All of a robot's carton gripper hangs from this piece, and its weight comes off the load that the robot can lift. From the flange axis at the upper face, a 180 mm adapter foot has six M10 threads on a 156 mm circle and two 8 mm dowels; underneath, two size 20 rails 300 mm long lie along x, centred at x 50, y ±200, and three ribs of the fixed jaw, from x −150 to −200 at y −150, 0 and 150, each take two M10 screws and a 6 mm dowel. A valve and, over the middle rib, a terminal box stand on top, each held from below by two M6 screws (valve: x 67, y −164 and x 153, y −128; box: x −106, y −30 and 100), three lines of up to 8 mm pass down, and the grip of 3,500 N bends the piece with about 800 N·m; 1,000 a year.

Size follows from what hangs below: 410 mm covers ribs and rails in length, 560 mm covers the fixed jaw, which is 540 mm wide, and with it both rails. At 20 mm thick, 800 N·m gives about 24 MPa across the row of rib screws. In 6061 the blank weighs 12 kg; steel would weigh 36 kg and take that from the cartons.

The outline is laser-cut, so the flat blank needs milling only for the rails' seats, the sunk screw heads and the edges. The seats are 1.5 mm deep and 4 mm wider than the rails. One rail lies against a shoulder and sets the direction. The other lies free in its seat and is lined up by running the carriage along.

The rib screws go in from above with sunk heads, clear of the units on top. The rail threads go right through.

Three 16 mm holes pass the lines, with broken edges. The plate's outer edges are chamfered 2 mm, deep enough for the seats to run out into them without a sharp corner.

CAD program (build123d, mm):

```python
"""Clamp plate. The origin lies on the flange axis, 140 mm above the plate's upper face."""

import math
from typing import NamedTuple
from build123d import *

class Screws(NamedTuple):
    """One screwed joint. Each place lies on the tapped face, its Z toward the head, which bears at grip."""
    m: int
    length: float
    grip: float
    places: list
    standard: str = "ISO4762"

    @property
    def depth(self):
        return math.ceil(self.length - self.grip + 2 * PITCH[self.m])

    def moved(self, *frames):
        return self._replace(places=[frame * place for frame in frames for place in self.places])


class Dowels(NamedTuple):
    """Pins that clock a joint. Each place lies on the face that its pin is pressed into, from which it stands out by proud."""
    d: int
    length: float
    proud: float
    places: list

    moved = Screws.moved


def polar(r, angle):
    return r * math.cos(math.radians(angle)), r * math.sin(math.radians(angle))


def bolt_circle(d, count, z=0, start=0):
    return [Pos(*polar(d / 2, start + 360 * k / count), z) for k in range(count)]


def grid(xs, ys, z=0):
    return [Pos(x, y, z) for x in xs for y in ys]


def from_below(places):
    return [place * FLIP for place in places]


FLIP = Rot(180, 0, 0)
SIDE = Rot(90, 0, 0)  # stands a rib's plane upright
PITCH = {3: 0.5, 4: 0.7, 5: 0.8, 6: 1, 8: 1.25, 10: 1.5, 12: 1.75, 16: 2, 20: 2.5}
CLEARANCE = {3: 3.4, 4: 4.5, 5: 5.5, 6: 6.6, 8: 9, 10: 11, 12: 13.5, 16: 17.5, 20: 22}  # ISO 273 medium
CAP_HEAD = {3: (5.5, 2.5), 4: (7, 3), 5: (8.5, 4), 6: (10, 5), 8: (13, 6), 10: (16, 8), 12: (18, 10), 16: (24, 14), 20: (30, 17)}
EDGE_BREAK = 0.5
SLIP = 0.02
DOWEL_LEAD = 0.5
DOWEL_ROOM = 2
CABINET_T = 2


class Unit(NamedTuple):
    """A bought unit that stands on a wall and is screwed on through it."""
    size: tuple
    place: Location
    wall: float = CABINET_T

    @property
    def screws(self):
        x, y = self.size[0] / 2 - 12, self.size[1] / 2 - 12
        places = grid((-x, x), (-y, y)) if min(self.size[:2]) > 110 else [Pos(-x, -y), Pos(x, y)]
        return Screws(6, 16 if self.wall < 5 else 30, self.wall, from_below(places), "ISO7380")


ADAPTER_L = 140
CLAMP_PLATE, CLAMP_TOP = (410, 560, 20), -ADAPTER_L
CLAMP_UNDER = CLAMP_TOP - CLAMP_PLATE[2]
CLAMP_SCREWS = Screws(10, 35, CLAMP_PLATE[2], from_below(bolt_circle(156, 6, CLAMP_TOP)))
CLAMP_DOWELS = Dowels(8, 20, 10, [Rot(0, 0, 15) * place for place in CLAMP_SCREWS.places[::3]])
JAW_X = 140
JAW_T = 10
JAW_RIB = (50, 16, 400)
JAW_RIBS = (-150, 0, 150)
GUIDE_SEAT = 1.5
SEAT_ROOM = 4
PLATE_CHAMFER = GUIDE_SEAT + EDGE_BREAK  # the seats run out into it
RAIL = (300, 20, 17.5)
RAIL_X = 50
RAIL_Y = (-200, 200)
GUIDE_H = 30
FIXED_JAW_TOP, MOVING_JAW_TOP = CLAMP_UNDER, CLAMP_UNDER + 2 * GUIDE_SEAT - GUIDE_H - CLAMP_PLATE[2]
FIXED_RIBS, MOVING_RIBS = ([Rot(0, 0, turn) * Pos(JAW_X + JAW_T, y, top) * SIDE for y in JAW_RIBS] for turn, top in ((180, FIXED_JAW_TOP), (0, MOVING_JAW_TOP)))
RIB_SCREWS = Screws(10, 35, 9, [Pos(x, 0) * SIDE * FLIP for x in (11, 39)])
RIB_DOWEL = Dowels(6, 16, 6, [Pos(JAW_RIB[0] / 2, 0) * SIDE * FLIP])
RAIL_SCREWS = Screws(5, 25, 9, grid(range(-120, 121, 60), (0,)))
RAIL_PLACES = from_below(grid((RAIL_X,), RAIL_Y, CLAMP_UNDER + GUIDE_SEAT))
RAIL_HOLES = [(place.position.X, place.position.Y) for place in RAIL_SCREWS.moved(*RAIL_PLACES).places]
TERMINAL_BOX = Unit((92, 160, 95), Pos(-140, 35, CLAMP_TOP), CLAMP_PLATE[2])
TERMINAL_SCREWS = TERMINAL_BOX.screws._replace(places=from_below(grid((34,), (-65, 65))))
VALVE = Unit((110, 60, 45), Pos(110, -146, CLAMP_TOP), CLAMP_PLATE[2])
HOSE_HOLES, HOSE_HOLE_D = [(-124, -168), (-100, -138), (-100, 150)], 16


def turned(profile, at=(0, 0)):
    """A solid of revolution about Z from (diameter, z) corners."""
    return Pos(*at) * Solid.revolve(Face(Wire.make_polygon([(d / 2, 0, z) for d, z in profile])), 360, Axis.Z)


def bore(d, z0, z1, at=(0, 0), lead=(0, 0)):
    """A machined bore, with lead-in chamfers at its lower and upper mouth."""
    low = [(d + 2 * lead[0], z0), (d, z0 + lead[0])] if lead[0] else [(d, z0)]
    high = [(d, z1 - lead[1]), (d + 2 * lead[1], z1)] if lead[1] else [(d, z1)]
    return turned([(0, z0), *low, *high, (0, z1)], at)


def cut(*solids):
    add(list(solids), mode=Mode.SUBTRACT)


def rims(solid, *places):
    """The outlines of the flat faces that lie at these places and look along their Z."""
    return [face.outer_wire() for face in solid.faces().filter_by(GeomType.PLANE)
            if any(face.normal_at().dot(plane.z_dir) > 0.9999 and abs(plane.to_local_coords(face.center()).Z) < 0.001 for plane in map(Plane, places))]


def break_edges(piece, *places, size=EDGE_BREAK):
    """Chamfers the outlines of the cut faces that a hand can meet."""
    chamfer([edge for rim in rims(piece.part, *places) for edge in rim.edges()], size)


def both_sides(z0, z1):
    return [Pos(0, 0, z0) * FLIP, Pos(0, 0, z1)]


def tap(screws, through=None):
    """Tapped holes, drilled three pitches deeper than the thread unless they go through a plate."""
    m, depth = screws.m, screws.depth
    core, floor = round(m - PITCH[m], 2), depth + 3 * PITCH[m]
    blind = [(0, -floor - 0.18 * core), (core, -floor), (core, -depth), (m, -depth), (m, 0), (0, 0)]
    hole = bore(m, -through, 0) if through else turned(blind)
    cut(*(place * hole for place in screws.places))


def counterbore_d(m):
    return math.ceil(CAP_HEAD[m][0] + 1.5)


def drill(screws, sink=0):
    """Clearance holes, counterbored by sink above the face that the head bears on."""
    d, wide, grip = CLEARANCE[screws.m], counterbore_d(screws.m), screws.grip
    hole = turned([(0, 0), (d, 0), (d, grip), *([(wide, grip), (wide, grip + sink)] if sink else []), (0, grip + sink)])
    cut(*(place * hole for place in screws.places))


def ream_over(dowels, through=None):
    """The holes that slip over dowels."""
    cut(*(place * bore(dowels.d + SLIP, 0, through or dowels.proud + DOWEL_ROOM, lead=(DOWEL_LEAD, 0)) for place in dowels.places))


def plate(x0, x1, wide, z, t, corner=8):
    """Adds a flat plate with rounded corners, centred in Y, whose underside is at z."""
    with BuildSketch(Plane.XY.offset(z)) as blank:
        with Locations(((x0 + x1) / 2, 0)):
            RectangleRounded(x1 - x0, wide, corner)
    extrude(blank.sketch, t)


def seat_edges(wide):
    """The two edges of each guide's seat: a shoulder and a free edge at +Y, two free edges at -Y."""
    return [(y - wide / 2, y + wide / 2 + SEAT_ROOM) if y > 0 else (y - (wide + SEAT_ROOM) / 2, y + (wide + SEAT_ROOM) / 2) for y in RAIL_Y]


def guide_seats(wide, z, way):
    """One guide lies against its seat's shoulder; the other is lined up by running the carriage along."""
    wall = [(EDGE_BREAK, z), (0, z + way * EDGE_BREAK), (0, z + way * GUIDE_SEAT)]
    with BuildSketch(Plane.YZ) as seats:
        for y0, y1 in seat_edges(wide):
            Polygon(*((y0 - out, at) for out, at in wall), *((y1 + out, at) for out, at in wall[::-1]), align=None)
    extrude(seats.sketch, CLAMP_PLATE[0], both=True, mode=Mode.SUBTRACT)


def rib_holes(ribs):
    drill(RIB_SCREWS.moved(*ribs), CLAMP_PLATE[2] - RIB_SCREWS.grip)
    cut(*(place * bore(counterbore_d(RIB_SCREWS.m), RIB_SCREWS.grip, CLAMP_PLATE[2], lead=(0, EDGE_BREAK)) for place in RIB_SCREWS.moved(*ribs).places))
    ream_over(RIB_DOWEL.moved(*ribs))


def guide_plate_form(x0, x1, under, chamfered=True):
    _, wide, thick = CLAMP_PLATE
    with BuildPart() as form:
        plate(x0, x1, wide, under, thick)
        if chamfered:
            break_edges(form, *both_sides(under, under + thick), size=PLATE_CHAMFER)
    return form.part


long, _, thick = CLAMP_PLATE
with BuildPart() as top:
    add(guide_plate_form(-long / 2, long / 2, CLAMP_UNDER))
    guide_seats(RAIL[1], CLAMP_UNDER, 1)
    for screws in (CLAMP_SCREWS, TERMINAL_SCREWS.moved(TERMINAL_BOX.place), VALVE.screws.moved(VALVE.place)):
        drill(screws)
    rib_holes(FIXED_RIBS)
    ream_over(CLAMP_DOWELS, thick)
    tap(RAIL_SCREWS.moved(*RAIL_PLACES), thick - GUIDE_SEAT)
    cut(*(bore(RAIL_SCREWS.m, CLAMP_TOP - 1, CLAMP_TOP, at, (0, EDGE_BREAK)) for at in RAIL_HOLES))
    cut(*(bore(HOSE_HOLE_D, CLAMP_UNDER, CLAMP_TOP, at, (EDGE_BREAK, EDGE_BREAK)) for at in HOSE_HOLES))

result = top.part
```
